Please design the piece that joins a servo motor to its machine and carries the front bearing. Take z = 0 at the machine's face, z rearward.

The machine has a bore for a 40 j6 pilot 2.5 mm high, and four M5 screws on a 63 mm circle at 45° and every 90°, with heads at z = 7. The motor housing starts at z = 7: bore 49 H7, and M4 threads on a 57 mm circle at 59° and every 90°. Inside it you have room to z = 22.

The bearing, 12 x 28 x 8, has its front face at z = 8.5. It arrives from the rear, already on the shaft, and must slide. From the front come a 1.4 mm wave washer giving 60 N, a 0.5 mm shim and a 28 mm bore circlip.

Radial load on the bearing is 279 N. Expect splashes and 105 °C. The outline is 58 mm square; 8,000 a year.

A square plate, a bearing hub and a spigot in one piece suit a die casting, in A380, and 8,000 a year carries the die. It parts at the mounting face. The fits and mating faces are turned, and the holes are drilled to size.

The bearing's seat is bored 28 H7 right through, with a 1 mm lead-in at the rear, since the bearing enters there. The circlip's groove starts at z = 5.4, which leaves exactly the stack of circlip, shim and washer ahead of the bearing. The hub is 34 mm outside and ends at z = 19.5, beyond the bearing's rear face at 16.5.

Behind a 3.5 mm web, eight ribs tie the hub to the spigot, so the radial load doesn't rest on the web alone. The spigot is 48.98 mm, 4.5 long, with an O-ring groove against splashes. M4 heads sink 4.2 mm into the front, clear of the machine. The M5 holes are 5.8 mm.

CAD program (build123d, mm):

```python
"""Front flange."""

import math
from functools import cache
from build123d import *

FLANGE = 58
FLANGE_CORNER, FLANGE_EDGE = 3, 0.3
FLANGE_THICK = 7
PILOT_D, PILOT_HIGH = 40, 2.5  # IEC 60072-1 flange, j6
RECESS_D = 35.5
MOUNT_PCD, MOUNT_HOLE = 63, 5.8  # for M5 screws
SCREW_PCD, SCREW_ANGLE = 57, 59  # the M4 screws that hold the flange to the motor housing
STOCK = 0.6  # on cast faces that are machined
SIDE_STOCK = 0.3  # on cast bores and spigots, at the least
DRAFT_OUT, DRAFT_IN, DRAFT_PIN = 2, 3, 4
CAST_FILLET, ROOT_FILLET, RIB = 1, 0.6, 2
LEAD_IN, EDGE_BREAK = 0.5, 0.15
SPIGOT_LONG, SPIGOT_PLAY, SPIGOT_WALL = 4.5, 0.02, 2.7
FRONT_BORE = 49
GROOVE_WIDE = 2
GROOVE_DEEP = 1.15
GROOVE_FROM = 1
M4_CLEAR = 4.5
M4_BORE = 7.5
M4_SINK = 4.2
FRONT_BEARING = (12, 28, 8)
FRONT_BEARING_AT = 8.5
FRONT_LEAD_IN = 1  # the seat is bored through, and the bearing enters it from the rear, already on the shaft
FLANGE_WEB, FLANGE_HUB_D, FLANGE_HUB_END, FLANGE_RIBS = 3.5, 34, 19.5, 8
FLANGE_WAIST = FLANGE_HUB_END / 2  # where the die's two cores meet in the bore
WAVE_WASHER = (23, 27.6, 0.4, 1.4)  # at this height it gives 60 N, so the rated 43 N of thrust never lifts the rotor
SHIM = 0.5  # DIN 988; it is chosen from 0.1 to 1 with a depth gauge, in open view
BORE_CLIP_GROOVE, BORE_CLIP_SLOT, BORE_CLIP_THICK = 29.4, 1.3, 1.2  # DIN 472 28
STEP_CHAMFER = 0.3
BOTTOM = (Align.CENTER, Align.CENTER, Align.MIN)


def lean(depth, angle):
    """How far a drafted wall leans over its depth."""
    return depth * math.tan(math.radians(angle))


def polar(radius, angle):
    return radius * math.cos(math.radians(angle)), radius * math.sin(math.radians(angle))


def circle_of(diameter, count, start=0):
    return [polar(diameter / 2, start + 360 * k / count) for k in range(count)]


def outline(corners, plane=Plane.XY):
    """A sketch through corners (x, y) or (x, y, radius)."""
    with BuildSketch(plane) as sketch:
        Polygon(*[c[:2] for c in corners], align=None)
        for x, y, radius in (c for c in corners if len(c) == 3):
            fillet(sketch.vertices().sort_by_distance((x, y, 0))[0], radius)
    return sketch.sketch


def section(corners):
    """A half section (radius, z) to revolve about z."""
    return outline(corners, Plane.XZ)


def ring_section(inner_d, outer_d, low, high):
    return section([(inner_d / 2, low), (outer_d / 2, low), (outer_d / 2, high), (inner_d / 2, high)])


def roots(part):
    """The sharp inside edges of a casting or moulding."""
    def hollow(edge):
        faces, middle = [face for face in part.faces() if edge in face.edges()], edge.position_at(0.5)
        return len(faces) == 2 and part.is_inside(middle + (faces[0].normal_at(middle) - faces[1].normal_at(middle)) * 0.02) and faces[0].normal_at(middle).dot(faces[1].normal_at(middle)) < 0.9
    return [edge for edge in part.edges() if hollow(edge)]


def spigot(bore, face, way):
    """A spigot for that bore, from its end to the shoulder at z = face; way is the side of the face that it stands on."""
    r, end = (bore - SPIGOT_PLAY) / 2, face + way * SPIGOT_LONG
    return [(r - LEAD_IN, end), (r, end - way * LEAD_IN), (r, face)]


def seal_groove(bore, face, way):
    """Root diameter and both flanks of the O-ring groove in a spigot."""
    return bore - 2 * GROOVE_DEEP, *sorted((face + way * GROOVE_FROM, face + way * (GROOVE_FROM + GROOVE_WIDE)))


def turned_away(profile, radius, z):
    """What the lathe takes off between a profile, the given radius and the plane at z."""
    return section([*profile, (radius, profile[-1][1]), (radius, z), (profile[0][0], z)])


MOUNT_HOLES = circle_of(MOUNT_PCD, 4, 45)
SHIELD_SCREWS = circle_of(SCREW_PCD, 4, SCREW_ANGLE)
FLANGE_SPIGOT = spigot(FRONT_BORE, FLANGE_THICK, 1)
FLANGE_GROOVE = seal_groove(FRONT_BORE, FLANGE_THICK, 1)
FLANGE_PILOT = [(PILOT_D / 2 - STEP_CHAMFER, -PILOT_HIGH), (PILOT_D / 2, STEP_CHAMFER - PILOT_HIGH), (PILOT_D / 2, 0)]
FLANGE_BORE = [(FRONT_BEARING[1] / 2 + STEP_CHAMFER, 0), (FRONT_BEARING[1] / 2, STEP_CHAMFER),
               (FRONT_BEARING[1] / 2, FLANGE_HUB_END - FRONT_LEAD_IN), (FRONT_BEARING[1] / 2 + FRONT_LEAD_IN, FLANGE_HUB_END)]
WASHER_AT = FRONT_BEARING_AT - WAVE_WASHER[3]
BORE_CLIP_AT = WASHER_AT - SHIM - BORE_CLIP_THICK  # the circlip bears on the front flank of its groove


@cache
def flange_casting():
    """The flange as it leaves the die, which parts at the mounting face."""
    front, back, nose, rim = -STOCK, FLANGE_THICK + STOCK, -PILOT_HIGH - STOCK, FLANGE_THICK + SPIGOT_LONG + STOCK
    bore = FRONT_BEARING[1] / 2 - SIDE_STOCK
    pilot, ring, inside = PILOT_D / 2 + SIDE_STOCK, FRONT_BORE / 2 + SIDE_STOCK, FRONT_BORE / 2 - SPIGOT_WALL
    with BuildPart() as casting:
        with BuildSketch(Plane.XY.offset(front)):
            RectangleRounded(FLANGE, FLANGE, FLANGE_CORNER)
        extrude(amount=back - front, taper=DRAFT_OUT)
        Cylinder(FRONT_BORE / 2, 2 * rim, mode=Mode.SUBTRACT)
        revolve(section([
            (bore, 0), (RECESS_D / 2 - lean(PILOT_HIGH, 10), 0, 2), (RECESS_D / 2 + lean(STOCK, 10), nose),
            (pilot, nose), (pilot + lean(PILOT_HIGH, DRAFT_PIN), front, ROOT_FILLET), (ring + 1.5, front),
            (ring + 1.5, back), (ring + lean(SPIGOT_LONG, DRAFT_IN), back, ROOT_FILLET), (ring, rim), (inside, rim),
            (inside - lean(rim - FLANGE_WEB, DRAFT_PIN), FLANGE_WEB, CAST_FILLET),
            (FLANGE_HUB_D / 2 + lean(FLANGE_HUB_END - FLANGE_WEB, DRAFT_IN), FLANGE_WEB, CAST_FILLET),
            (FLANGE_HUB_D / 2, FLANGE_HUB_END, CAST_FILLET), (bore, FLANGE_HUB_END), (bore - lean(FLANGE_WAIST, DRAFT_IN), FLANGE_WAIST)]), Axis.Z)
        with BuildSketch(Plane.XY.offset(FLANGE_WEB - 1)):  # ribs between hub and spigot
            with PolarLocations((FLANGE_HUB_D / 2 + inside) / 2, FLANGE_RIBS):
                Rectangle(inside - FLANGE_HUB_D / 2 + 1.5, RIB + 0.6)
        extrude(amount=FLANGE_THICK, taper=DRAFT_IN)
        fillet(roots(casting.part), ROOT_FILLET)
        for holes, d, low, high in ((MOUNT_HOLES, MOUNT_HOLE, front, back), (SHIELD_SCREWS, M4_BORE, front, M4_SINK - STOCK),
                                    (SHIELD_SCREWS, M4_CLEAR, M4_SINK - STOCK, back)):
            with Locations(*[(x, y, low) for x, y in holes]):  # cored, and drilled to size
                r = d / 2 - SIDE_STOCK
                Cone(r, r - lean(high - low, DRAFT_PIN), high - low, align=BOTTOM, mode=Mode.SUBTRACT)
    return casting.part


with BuildPart() as flange:
    add(flange_casting())
    revolve(turned_away([(RECESS_D / 2 - 1, -PILOT_HIGH), *FLANGE_PILOT], FLANGE, -SPIGOT_LONG), Axis.Z, mode=Mode.SUBTRACT)
    revolve(turned_away([(FRONT_BORE / 2 - SPIGOT_WALL - 1, FLANGE_SPIGOT[0][1]), *FLANGE_SPIGOT], FLANGE, FLANGE_HUB_END), Axis.Z, mode=Mode.SUBTRACT)
    chamfer(flange.faces().filter_by(Plane.XY).filter_by_position(Axis.Z, -0.01, 0.01).sort_by(SortBy.AREA)[-1].outer_wire().edges(), FLANGE_EDGE)
    revolve(turned_away(FLANGE_BORE, 0, -1), Axis.Z, mode=Mode.SUBTRACT)
    revolve(ring_section(0, BORE_CLIP_GROOVE, BORE_CLIP_AT, BORE_CLIP_AT + BORE_CLIP_SLOT), Axis.Z, mode=Mode.SUBTRACT)
    revolve(ring_section(FLANGE_GROOVE[0], FLANGE, *FLANGE_GROOVE[1:]), Axis.Z, mode=Mode.SUBTRACT)
    with Locations(*[Location(p, (180, 0, 0)) for p in MOUNT_HOLES]):
        CounterSinkHole(MOUNT_HOLE / 2, MOUNT_HOLE / 2 + EDGE_BREAK, FLANGE_HUB_END, 90)
    with Locations(*[Location(p, (180, 0, 0)) for p in SHIELD_SCREWS]):
        CounterBoreHole(M4_CLEAR / 2, M4_BORE / 2, M4_SINK)
        CounterSinkHole(M4_BORE / 2, M4_BORE / 2 + EDGE_BREAK, M4_SINK, 90)

result = flange.part
```
